We need the piece that closes the top of the bearing column in a magnetically levitated vacuum pump and holds the upper emergency bearing central.

Heights are from the column's top face. The column is 130 mm across and has a 104 mm spigot, 3 mm high. The bearing is 85 mm outside, 60 mm inside and 13 mm wide. It rests on a 98 mm ring whose top is at 4 mm, or up to 0.5 mm higher when the parts below come out tall. The shaft through it measures 59.7 mm.

A rotor spins round the cap at 30,000 rpm and reaches 120 °C. Its inside is 133 mm across up to 5.5 mm, then tapers to 92 mm at 22 mm, with a 20 mm blend there. Stay 1 mm clear. A failed magnet can press the shaft sideways with 600 N.

The column can be drilled to suit you. Vacuum, purge nitrogen; 400 a year.

The cap has to centre the bearing on the column, so the 104 mm register and the 85 mm seat are bored in one chucking. It is turned from 6061-T6 and plated black nickel, so that it takes up the rotor's heat.

Past its lead-in chamfer the seat starts at 5.2 mm, so it covers 11.8 mm of the bearing. At 600 N the pressure is 600 / (85 × 11.8) = 0.6 MPa. A 79 mm lip above stops the bearing from leaving. It sits 0.7 mm over the bearing's nominal height, so a tall stack cannot hold the cap off the column.

The outside follows the rotor: 130 mm across for 3.5 mm, then a cone to 90 mm at 19.5 mm. The gap is about 2.5 mm along the cone and 1.5 mm at the blend.

Four M4 screws on a 114 mm circle hold it. Their 8 mm counterbores go down to 4.5 mm above the face, which keeps the heads over 1 mm clear of the rotor.

The model, in build123d:

```python
"""Bearing cap."""

from math import cos, dist, radians, sin, tan
from build123d import *

EDGE = 0.5  # chamfer on turned edges
SLIP = 0.025  # radial play of bonded seats
REGISTER = 0.01  # radial play of the registers between sensors and touchdown bearings
SHRINK = 0.03  # radial interference of the rings on the shaft; seats and bores are ground
CLEAR = {3: 3.4, 4: 4.5, 6: 6.6, 10: 10.5}  # clearance holes


def polar(r, angle):
    return r * cos(radians(angle)), r * sin(radians(angle))


def circle_of(r, count, start=0):
    return [polar(r, start + 360 * k / count) for k in range(count)]


TOP_Z, FLANGE_R, FLANGE_T, INLET_R = 411.5, 167.5, 16, 130.5
BARREL_R, NECK_Z, BORE_R, WELD_SEAT, WELD_VEE = 149, 372, 142.5, 2, 3
NECK_R, NECK_BORE_R, SHOULDER_Z = 143, 138.5, 370
JOINT_Z, FOOT_T = 155, 16  # the foot seats on the base; its screws are A4-80, at 9 Nm
FLANGE_Z = TOP_Z - FLANGE_T
BARREL_Z, STACK_TOP_Z = JOINT_Z + FOOT_T - WELD_SEAT, FLANGE_Z + WELD_SEAT
ROTOR_Z = 248
DISC_Z = 258
DISC_R = 109
SKIRT_R = 108
BELL_Z = 305.5
CROWN_R = 46
HUB_Z = 322
PILOT_R = 14
PILOT_SEAT = 8
SLEEVE_Z, SLEEVE_R, SLEEVE_T = 173, 106.5, 2  # glass fibre grows more than the rotor, so it sits inside the skirt and speed presses it home
LOW_ROW, MID_ROW, SECOND_ROW, FIRST_ROW = (6, 81.5, 32), (6, 81.5, 40), (8.5, 62.5, 40), (8.5, 60, 40)
STATOR_Z = [266.5, 282.5, 298.5, 314.5, 333.5, 358]
STATOR_ROWS = [LOW_ROW, LOW_ROW, MID_ROW, MID_ROW, SECOND_ROW, FIRST_ROW]
SHROUD_R, RIM_R, STACK_R, STEP, RIM_PLAY = 131, 138, 142, 2, 0.05
SPACER_Z = [z + row[0] for z, row in zip(STATOR_Z, STATOR_ROWS)]
STACK_RING, STACK_GAP, STACK_REBATE = (266, 4), 0.5, 2.7  # an O-ring presses the stack down with about 4 kN and takes up its growth
SPACER_H = [top - z for z, top in zip(SPACER_Z, STATOR_Z[1:] + [STACK_TOP_Z - STACK_GAP])]
DRAG_Z, DRAG_H, DRAG_GAP = 163, 99, 1.1  # at full speed the sleeve grows 0.6 and leaves a gap of 0.5
DRAG_R = SLEEVE_R + DRAG_GAP
BASE_Z, BASE_R = 93, 160
SPIGOT_Z, SPIGOT_R, SPIGOT_BORE_R = 168, BORE_R - 0.1, 133
GLAND_Z = 159
GLAND_W = 4
GLAND_R = BORE_R - 2.3
CHANNEL_Z = 147
BOSS_Z = 158
BOSS_R = 65
LIP_R = 21
RELIEF_Z, RELIEF_R, WELL_Z, WELL_R = 104, 125, 109.3, 66
COVER_Z = 88
COVER_T = 8
COVER_R = 150
EXHAUST_END = 181
EXHAUST_FLAT = 157.5
KF_R, KF_RIM, KF_RECESS_R, KF_RECESS, KF_TAPER, KF_TUBE_R, KF_BORE_R = 27.5, 3, 20.6, 2.5, 15, 22, 19
STUB_L = EXHAUST_END - EXHAUST_FLAT
STUB_PLATE = 54
STUB_T = 5
COLUMN_R, COLUMN_BORE_R, COLUMN_FOOT_R, COLUMN_FOOT_Z, ROOM_Z, BELL_GAP = 65, 49, 78, 180, 162, 2.5
UPPER_BEARING, UPPER_BEARING_Z = (60, 85, 13), 304
LOWER_BEARING, LOWER_BEARING_Z = (25, 47, 12), 130
CAP_Z, CAP_TOP_Z, CAP_SEAT_R, CAP_LIP_R, CAP_ROOM = 300, HUB_Z - BELL_GAP, 52, 39.5, 0.7  # room for the scatter in height of the laminated cores
CAP_LIP_Z = UPPER_BEARING_Z + UPPER_BEARING[2] + CAP_ROOM
CAP_SCREWS, CAP_SCREW_Z, CAP_COUNTERBORE = circle_of(57, 4, 45), 304.5, 8
RETAINER_H, SENSOR_H, SHORT_RING, LONG_RING, UPPER_H, MOTOR_H, LOWER_H = 8, 8, 6, 18.5, 22, 32, 14
RETAINER_Z = UPPER_BEARING_Z - RETAINER_H
UPPER_Z = RETAINER_Z - SENSOR_H - SHORT_RING - UPPER_H
MOTOR_Z = UPPER_Z - LONG_RING - MOTOR_H
LOWER_Z = MOTOR_Z - LONG_RING - LOWER_H
RING_R = COLUMN_BORE_R - SLIP
RING_BORE_R = 46
TOUCH, TOUCH_AXIAL, THRUST_GAP = 0.15, 0.2, 0.5  # play in the touchdown bearings; magnetic gap
JOURNAL_R, SHAFT_R, MAGNET_R, TARGET_H, OVERHANG = UPPER_BEARING[0] / 2 - TOUCH, 23, 25.5, 14, 1
SHAFT_SLEEVE_H = LONG_RING - OVERHANG
HEAD_Z = UPPER_Z + UPPER_H + OVERHANG + TARGET_H
SHAFT_Z = 109
COLLAR_R = 15
SEAT_R = 9
NUT_D = 16
THRUST_Z, THRUST_T, THRUST_R = 118.5, 5, 41
PAIR_TOP_Z = LOWER_BEARING_Z + 2 * LOWER_BEARING[2]
YOKE_GAP = 0.3  # the yokes stand clear of the base, so their screws clamp the lower bearings against its lip
YOKE_R, YOKE_BORE_R, YOKE_NECK_R, YOKE_TOP_Z, YOKE_Z, YOKE_FLANGE_R, YOKE_FLANGE_T = 45, 20, 28, 144, 104, 55, 5
LOWER_POLE_Z, UPPER_POLE_Z = THRUST_Z - THRUST_GAP, THRUST_Z + THRUST_T + THRUST_GAP
CARRIER_R = 30
CARRIER_T = 4
CARRIER_BOSS = 3


def lowered(z, *points):
    return [(p[0], p[1] - z, *p[2:]) for p in points]


def ring(bore, outside, height):
    return [(bore, 0), (outside, 0), (outside, height), (bore, height)]


def spacer_section(row):
    """The skirt goes round the stator's rim and centres on the step of the ring below."""
    height, skirt = SPACER_H[row], STATOR_ROWS[row][0] + STEP
    return [(SHROUD_R, 0), (RIM_R + RIM_PLAY, 0), (RIM_R + RIM_PLAY, -skirt), (STACK_R, -skirt), (STACK_R, height - STEP - EDGE),
            (RIM_R, height - STEP - EDGE), (RIM_R, height), (SHROUD_R, height)]


def top_spacer_section():
    """It steps in under the casing's neck, and has a rebate for the O-ring."""
    height, rebate = SPACER_H[-1], STACK_RING[0] / 2
    return spacer_section(-1)[:4] + [(STACK_R, 0), (RIM_R, SHOULDER_Z - STACK_GAP - SPACER_Z[-1]), (RIM_R, height - STACK_REBATE), (rebate, height - STACK_REBATE), (rebate, height), (SHROUD_R, height)]


KF_BACK = STUB_L - KF_RIM - (KF_R - KF_TUBE_R) * tan(radians(KF_TAPER))
SECTION = {
    "inlet_flange": [(INLET_R, WELD_SEAT), (NECK_R + SLIP, WELD_SEAT), (NECK_R + SLIP, 0), (FLANGE_R, 0, 1), (FLANGE_R, FLANGE_T, 1), (INLET_R, FLANGE_T)],
    "barrel": lowered(BARREL_Z, (BORE_R, BARREL_Z, 1.5 * WELD_VEE), (BARREL_R, BARREL_Z), (BARREL_R, NECK_Z), (NECK_R, NECK_Z + 2), (NECK_R, STACK_TOP_Z),
                      (NECK_BORE_R, STACK_TOP_Z, WELD_VEE), (NECK_BORE_R, SHOULDER_Z, 0), (BORE_R, SHOULDER_Z)),
    "foot_flange": [(BORE_R + 1, 0), (BASE_R, 0), (BASE_R, FOOT_T), (BARREL_R + SLIP, FOOT_T, 0.3), (BARREL_R + SLIP, FOOT_T - WELD_SEAT),
                    (BORE_R, FOOT_T - WELD_SEAT, WELD_VEE / 2), (BORE_R, 2.5)],
    "drag_sleeve": ring(SLEEVE_R - SLEEVE_T, SLEEVE_R, DISC_Z - SLEEVE_Z),
    "drag_stator": lowered(DRAG_Z, (DRAG_R, DRAG_Z, 0), (SPIGOT_BORE_R - 2 * SLIP, DRAG_Z), (SPIGOT_BORE_R - 2 * SLIP, SPIGOT_Z), (STACK_R, SPIGOT_Z),
                           (STACK_R, STATOR_Z[0] - STEP - EDGE), (RIM_R, STATOR_Z[0] - STEP - EDGE), (RIM_R, STATOR_Z[0]), (SHROUD_R, STATOR_Z[0]),
                           (SHROUD_R - 8, DRAG_Z + DRAG_H), (DISC_R + DRAG_GAP, DRAG_Z + DRAG_H, 0), (SKIRT_R + DRAG_GAP, ROTOR_Z - 2), (DRAG_R, ROTOR_Z - 4)),
    "base": lowered(BASE_Z, (COVER_R + EDGE, BASE_Z), (BASE_R, BASE_Z), (BASE_R, JOINT_Z), (SPIGOT_R, JOINT_Z), (SPIGOT_R, GLAND_Z, 0), (GLAND_R, GLAND_Z),
                    (GLAND_R, GLAND_Z + GLAND_W), (SPIGOT_R, GLAND_Z + GLAND_W, 0), (SPIGOT_R, SPIGOT_Z), (SPIGOT_BORE_R, SPIGOT_Z), (SPIGOT_BORE_R, BOSS_Z),
                    (LIP_R, BOSS_Z), (LIP_R, PAIR_TOP_Z), (YOKE_NECK_R + EDGE, PAIR_TOP_Z), (YOKE_NECK_R + EDGE, YOKE_TOP_Z + YOKE_GAP), (YOKE_R, YOKE_TOP_Z + YOKE_GAP),
                    (YOKE_R, WELL_Z), (WELL_R, WELL_Z), (WELL_R, RELIEF_Z), (RELIEF_R, RELIEF_Z), (RELIEF_R, COVER_Z + COVER_T), (COVER_R + EDGE, COVER_Z + COVER_T)),
    "column": lowered(CHANNEL_Z, (BOSS_R + REGISTER, CHANNEL_Z), (COLUMN_FOOT_R, CHANNEL_Z), (COLUMN_FOOT_R, COLUMN_FOOT_Z), (COLUMN_R, COLUMN_FOOT_Z), (COLUMN_R, CAP_Z),
                      (CAP_SEAT_R - REGISTER, CAP_Z), (CAP_SEAT_R - REGISTER, CAP_Z + 3), (COLUMN_BORE_R, CAP_Z + 3), (COLUMN_BORE_R, LOWER_Z), (RING_BORE_R, LOWER_Z),
                      (RING_BORE_R, LOWER_Z - SHORT_RING), (COLUMN_BORE_R, LOWER_Z - SHORT_RING), (COLUMN_BORE_R, ROOM_Z), (BOSS_R + REGISTER, ROOM_Z)),
    "bearing_cap": lowered(CAP_Z, (CAP_SEAT_R, CAP_Z), (COLUMN_R, CAP_Z), (COLUMN_R, BELL_Z - 2), (CROWN_R - 1, CAP_TOP_Z), (CAP_LIP_R, CAP_TOP_Z), (CAP_LIP_R, CAP_LIP_Z),
                           (UPPER_BEARING[1] / 2, CAP_LIP_Z), (UPPER_BEARING[1] / 2, UPPER_BEARING_Z + CAP_ROOM), (CAP_SEAT_R, UPPER_BEARING_Z + CAP_ROOM)),
    "shaft": lowered(SHAFT_Z, (0, SHAFT_Z), (NUT_D / 2, SHAFT_Z, 1), (NUT_D / 2, THRUST_Z + 3), (SEAT_R - 0.01, THRUST_Z + 3, 0.3), (SEAT_R - 0.01, LOWER_BEARING_Z - TOUCH_AXIAL),
                     (LOWER_BEARING[0] / 2 - TOUCH, LOWER_BEARING_Z - TOUCH_AXIAL), (LOWER_BEARING[0] / 2 - TOUCH, PAIR_TOP_Z + TOUCH_AXIAL),
                     (COLLAR_R, PAIR_TOP_Z + TOUCH_AXIAL), (COLLAR_R, ROOM_Z - 1), (SHAFT_R, ROOM_Z - 1, 1), (SHAFT_R, HEAD_Z), (JOURNAL_R, HEAD_Z), (JOURNAL_R, HUB_Z),
                     (PILOT_R, HUB_Z), (PILOT_R, HUB_Z - PILOT_SEAT), (0, HUB_Z - PILOT_SEAT)),
    "target_ring": ring(SHAFT_R - SHRINK, JOURNAL_R, TARGET_H),
    "shaft_sleeve": ring(SHAFT_R - SHRINK, JOURNAL_R, SHAFT_SLEEVE_H),
    "magnet_jacket": ring(MAGNET_R - SHRINK, JOURNAL_R, MOTOR_H),
    "thrust_disc": lowered(THRUST_Z, (SEAT_R, THRUST_Z), (THRUST_R, THRUST_Z), (THRUST_R, THRUST_Z + THRUST_T), (COLLAR_R, THRUST_Z + THRUST_T),
                           (COLLAR_R, LOWER_BEARING_Z - TOUCH_AXIAL), (SEAT_R, LOWER_BEARING_Z - TOUCH_AXIAL)),
    "target_nut": ring(NUT_D / 2, COLLAR_R, THRUST_Z - SHAFT_Z),
    "upper_yoke": lowered(UPPER_POLE_Z, (YOKE_BORE_R, UPPER_POLE_Z), (YOKE_R - REGISTER, UPPER_POLE_Z), (YOKE_R - REGISTER, YOKE_TOP_Z), (YOKE_NECK_R, YOKE_TOP_Z),
                          (YOKE_NECK_R, PAIR_TOP_Z - EDGE), (LOWER_BEARING[1] / 2, PAIR_TOP_Z - EDGE), (LOWER_BEARING[1] / 2, LOWER_BEARING_Z), (YOKE_BORE_R, LOWER_BEARING_Z)),
    "lower_yoke": [(YOKE_BORE_R, 0), (YOKE_FLANGE_R, 0), (YOKE_FLANGE_R, YOKE_FLANGE_T), (YOKE_R - 2 * SLIP, YOKE_FLANGE_T), (YOKE_R - 2 * SLIP, LOWER_POLE_Z - YOKE_Z),
                   (YOKE_BORE_R, LOWER_POLE_Z - YOKE_Z)],
    "yoke_spacer": ring(THRUST_R + 1, YOKE_R - 2 * SLIP, UPPER_POLE_Z - LOWER_POLE_Z),
    "sensor_carrier": [(0, 0), (CARRIER_R, 0), (CARRIER_R, CARRIER_T), (YOKE_BORE_R - SLIP, CARRIER_T), (YOKE_BORE_R - SLIP, CARRIER_T + CARRIER_BOSS), (0, CARRIER_T + CARRIER_BOSS)],
    "bearing_retainer": ring(CAP_LIP_R, RING_R, RETAINER_H),
    "short_ring": ring(RING_BORE_R, RING_R, SHORT_RING),
    "long_ring": ring(RING_BORE_R, RING_R, LONG_RING),
    "exhaust_stub": [(KF_BORE_R, 0), (STUB_PLATE * 0.7, 0, 0), (STUB_PLATE * 0.7, STUB_T, 0), (KF_TUBE_R, STUB_T), (KF_TUBE_R, KF_BACK), (KF_R, STUB_L - KF_RIM),
                     (KF_R, STUB_L, 0.2), (KF_RECESS_R, STUB_L, 0.2), (KF_RECESS_R, STUB_L - KF_RECESS), (KF_BORE_R, STUB_L - KF_RECESS)],
    "low_spacer": spacer_section(0), "vented_spacer": spacer_section(3), "high_spacer": spacer_section(4), "top_spacer": top_spacer_section(),
}


def chamfered(section):
    """The section's points, with its square outer corners broken."""
    points = []
    for a, b, c in zip(section[-1:] + section[:-1], section, section[1:] + section[:1]):
        back, on = [[(p[k] - b[k]) / dist(p[:2], b[:2]) for k in (0, 1)] for p in (a, c)]
        square = b[0] > 0 and on[0] * back[1] - on[1] * back[0] > 0.999
        size = b[2] if len(b) > 2 else EDGE * square
        points += [(b[0] + size * way[0], b[1] + size * way[1]) for way in (back, on)] if size else [b[:2]]
    return points


def turned(section):
    with BuildPart() as piece:
        with BuildSketch(Plane.XZ):
            Polygon(*chamfered(section), align=None)
        revolve(axis=Axis.Z)
    return piece.part


def at_height(places, z):
    return Locations(*[(x, y, z) for x, y in places])


with BuildPart() as cap:
    add(turned(SECTION["bearing_cap"]))
    with at_height(CAP_SCREWS, CAP_TOP_Z - CAP_Z):
        CounterBoreHole(CLEAR[4] / 2, CAP_COUNTERBORE / 2, CAP_TOP_Z - CAP_SCREW_Z)

result = cap.part
```
